The back of a class II energy meter for indoor use, 50,000 a year, clips to a TH35-7.5 rail, closes the housing and carries two boards. From the rail's centre (y up) and the part's rear (z forward), in mm: the rail's front is at z 5 and the plate behind at z -2.5, with 8.2° of tilt to hook on; the 54 × 88 housing rim is at z 11, rebated 2.2 deep at y 42.3 above the mains terminals and notched 7 wide, 3.5 deep in the middle of its lower end for the slider's screwdriver, with side windows at y ±23.5, z 13.2 to 15.1. Boards notched at y ±23.5 lie at z 11.8 and 34.4, the rear one pressed back at its six mains terminals (pitch 7.5, y 37.5) and its data terminal (16 right of the middle, y -37.5); a slider with 14 wide wings (z 2.4 to 3.8) on a 10 wide neck, and a 14 wide wedge up to z 4.6 at y -16.3 to -18.1, moves 3 down from its stop at y -27.5, against a 5.7 N spring seated at y -32.5, z 2.5.

The base has to grip the rail, insulate, and set the places of two boards. Flame-retardant polycarbonate suits a class II case, and 50,000 a year pays for an injection mould. Walls are 1.6 mm.

Two fixed hooks reach 1.8 mm behind the rail's upper lip and leave a 1.2 mm slot for its 1 mm sheet. The back is cut away 2 mm near the top. That gives 4.5 mm of room over the 26 mm from lip to top edge, so the meter tilts more than 9°; 2.5 mm alone would allow about 5.5°.

Four lips, 2.2 mm thick, carry the slider. Openings in the floor above them let the mould's core shape them without slides. Beside the lips, from z 2.2 to 4, the core meets the cavity's steel and would rub on it if the openings had no draft, so there they widen by 3° a side towards the front. Above z 4 only the core shapes them, and 0.6° is enough; 3° all the way to z 6.6 would cut 0.06 mm into the wall round the screwdriver's notch and leave an undercut.

Pillars stand in the board notches, bear the front board on shoulders and carry 0.6 mm barbs for the housing's windows. Ribs between the mains terminals take the push of the screwdriver. A tongue laps the seam above the mains terminals by 2 mm, so no straight gap leads to them from that end.

CAD program (FreeCAD, mm):

```python
"""Base."""

import math

import FreeCAD as App
import Part
from FreeCAD import Vector

DRAFT = 0.6
SHUT_OFF = 3  # draft where the mould's core and cavity meet
SLOPE = math.tan(math.radians(DRAFT))
PLAY = 0.2  # between mouldings that move
FIT = 0.1  # between mouldings that stay
BARB = 0.6
WIDTH, HEIGHT, WALL, EDGE_R = 54, 88, 1.6, 0.7
SEAM = 11
MAINS_PITCH = 7.5
MAINS_Y = 37.5
DATA_X, DATA_Y = 16, -37.5
SNAP_Y, SNAP_W, SNAP_Z, SNAP_H = 23.5, 6, 13.4, 1.5
TONGUE_W, TONGUE_H, TONGUE_Y = 48, 2, 42.3
RAIL_W, RAIL_FLOOR, RAIL_SLOT, HOOK_REACH, HOOK_W = 35.3, 5, 1.2, 1.8, 10
GROOVE_Y, GROOVE_R, GROOVE_DEEP = 34.5, 7, 3.5
BACK_RELIEF = 2  # above the groove; lets the meter tilt 9.5 degrees on its rail, and hooking on takes 8.2
CHANNEL_W, CHANNEL_DEEP = 7, 3.5  # leads a screwdriver from the front to the slider's eye
SLIDER_W = 14
SLIDER_NECK = 10
SLIDER_HEAD = -19.5
SLIDER_TRAVEL = 3
SLIDER_TOP = RAIL_FLOOR - RAIL_SLOT
STOP_Y = -27.5
LIP_T, LIPS = 2.2, [(SLIDER_HEAD - SLIDER_TRAVEL, STOP_Y), (-37, -42)]  # from y to y
SPRING_D = 2.8
SPRING_SEAT = -32.5
SPRING_Z = SLIDER_TOP + FIT - SPRING_D / 2
PCB = 1.6
SOCKET_H = 8.5
HEADER_H = 12
SUPPLY_Z = 11.8
BOARD_GAP = HEADER_H + SOCKET_H + 0.5  # the pillars set it; the pin headers between the boards do not bottom
MEASURING_Z = SUPPLY_Z + PCB + BOARD_GAP
PILLAR_W = 7
PILLAR_T = 1.6
RIB = 1.2
RIB_OUT = 2


def corners(x, y):
    return [(i * x, j * y) for i in (-1, 1) for j in (-1, 1)]


def outline(w, h, z, r=0):
    """A rectangle centred on the z axis, with corners of radius r."""
    x, y = w / 2 - r, h / 2 - r
    centres = [Vector(x, y, z), Vector(-x, y, z), Vector(-x, -y, z), Vector(x, -y, z)]
    if not r:
        return Part.makePolygon(centres + centres[:1])
    arcs = [Part.makeCircle(r, c, Vector(0, 0, 1), 90 * i, 90 * (i + 1)) for i, c in enumerate(centres)]
    edges = []
    for arc, following in zip(arcs, arcs[1:] + arcs[:1]):
        edges += [arc, Part.makeLine(arc.lastVertex().Point, following.firstVertex().Point)]
    return Part.Wire(edges)


def pad(w, h, z0, z1, at=((0, 0),), r=0, taper=DRAFT):
    """Rectangles drawn at z0 and lofted to z1, narrowing by the draft."""
    inset = abs(z1 - z0) * math.tan(math.radians(taper))
    end_r = r - inset if r else 0
    solid = Part.makeLoft([outline(w, h, z0, r), outline(w - 2 * inset, h - 2 * inset, z1, end_r)], True, True)
    return Part.makeCompound([solid.translated(Vector(x, y, 0)) for x, y in at])


def prism(points, way):
    """A polygon extruded along a vector."""
    return Part.Face(Part.makePolygon(points + points[:1])).extrude(way)


def flank(z):
    """Half the housing's width at a depth."""
    return WIDTH / 2 - abs(z - SEAM) * SLOPE


def base_form(inset):
    """The outside of the base or, inset by the wall, its room."""
    form = pad(WIDTH - 2 * inset, HEIGHT - 2 * inset, SEAM, inset, r=EDGE_R)
    form = form.cut(pad(2 * WIDTH, RAIL_W + FIT + 2 * inset, 0, RAIL_FLOOR + inset))
    channel = SLIDER_W + 2 * (PLAY + inset)
    form = form.cut(pad(channel, HEIGHT, 0, SLIDER_TOP + PLAY + inset, [(0, -HEIGHT / 2)]))
    form = form.cut(pad(channel, 2 * (SLIDER_TRAVEL + 0.7 + inset), 0, RAIL_FLOOR + inset, [(0, -RAIL_W / 2)]))  # room for the slider's wedge
    form = form.cut(pad(CHANNEL_W + 2 * inset, 2 * (CHANNEL_DEEP + inset), 0, SEAM, [(0, -HEIGHT / 2)]))
    form = form.cut(pad(2 * WIDTH, HEIGHT - 2 * GROOVE_Y, 0, BACK_RELIEF + inset, [(0, HEIGHT / 2)]))
    groove = Part.makeCylinder(GROOVE_R + inset, WIDTH, Vector(WIDTH / 2, GROOVE_Y, GROOVE_DEEP - GROOVE_R), Vector(-1, 0, 0))
    return form.cut(groove)


def lip_windows():
    """Openings in the base's floor, through which the lips over the slider are moulded: width, length and places of each pair."""
    x = (SLIDER_W + SLIDER_NECK) / 4 + PLAY
    return [((SLIDER_W - SLIDER_NECK) / 2, start - end, [(side * x, (start + end) / 2) for side in (-1, 1)]) for start, end in LIPS]


inner, end, edge = WIDTH / 2 - WALL - FIT, HEIGHT / 2 - WALL - FIT, RAIL_W / 2
base = base_form(0).cut(base_form(WALL))
hook_x = flank(0) - HOOK_W / 2
hook = [(edge + 1, 0), (edge + 1, SLIDER_TOP), (edge - HOOK_REACH, SLIDER_TOP), (edge - HOOK_REACH, SLIDER_TOP - 1), (edge, 0)]
for x in (-hook_x, hook_x):
    base = base.fuse(prism([Vector(x - HOOK_W / 2, y, z) for y, z in hook], Vector(HOOK_W, 0, 0)))
# The openings widen towards the front: steeply up to the slider's ceiling, where core and cavity meet, then by the common draft, clear of the channel's wall
ceiling = SLIDER_TOP + PLAY
flare = 2 * (ceiling - LIP_T) * math.tan(math.radians(SHUT_OFF))
for lip_w, lip_l, lips in lip_windows():
    base = base.fuse(pad(lip_w, lip_l, 0, LIP_T, lips, taper=0))
    base = base.cut(pad(lip_w, lip_l, LIP_T, ceiling, lips, taper=-SHUT_OFF))
    base = base.cut(pad(lip_w + flare, lip_l + flare, ceiling, RAIL_FLOOR + WALL, lips, taper=-DRAFT))
base = base.fuse(pad(SPRING_D - PLAY, WALL, SLIDER_TOP + PLAY, SPRING_Z - 1, [(0, SPRING_SEAT - WALL / 2)], taper=0))  # the spring's seat
# Pillars carry the barbs, locate two boards by their notches and bear the measuring board
base = base.fuse(pad(PILLAR_T + 1, PILLAR_W + 2 * FIT, WALL, SEAM, corners(inner - PILLAR_T / 2 + 0.4, SNAP_Y)))
base = base.fuse(pad(PILLAR_T, PILLAR_W, SEAM, MEASURING_Z + PCB - PLAY, corners(inner - PILLAR_T / 2, SNAP_Y)))
base = base.fuse(pad(RIB_OUT + 1, PILLAR_T + PLAY, WALL, MEASURING_Z, corners(inner - PILLAR_T - RIB_OUT / 2 + 0.5, SNAP_Y)))
barb = [(inner - PLAY, SNAP_Z), (inner + BARB, SNAP_Z), (inner + BARB, SNAP_Z + 0.3), (inner - PLAY, SNAP_Z + SNAP_H)]
for side in (-1, 1):
    for y in (-SNAP_Y, SNAP_Y):
        base = base.fuse(prism([Vector(side * x, y - SNAP_W / 2, z) for x, z in barb], Vector(0, SNAP_W, 0)))
# A tongue laps the seam above the mains terminals. Ribs between their pins, and at the lower end, bear the supply board
floor, feet = BACK_RELIEF + WALL, [(side * (inner - RIB_OUT), RIB_OUT / 2 - end) for side in (-1, 1)]
base = base.fuse(pad(TONGUE_W, RIB, floor, SEAM + TONGUE_H, [(0, TONGUE_Y)]))
base = base.fuse(pad(RIB, 2 * (TONGUE_Y - MAINS_Y), floor, SUPPLY_Z, [(k * MAINS_PITCH, MAINS_Y) for k in range(-3, 4)]))
base = base.fuse(pad(RIB, PILLAR_W, WALL, SUPPLY_Z, [(DATA_X, DATA_Y)]))
base = base.fuse(pad(RIB + PLAY, RIB_OUT + 1, WALL, SEAM, [(x, y - 0.4) for x, y in feet]))
base = base.fuse(pad(RIB, RIB_OUT, SEAM, SUPPLY_Z, feet))

result = base.removeSplitter()
Part.show(result)
```
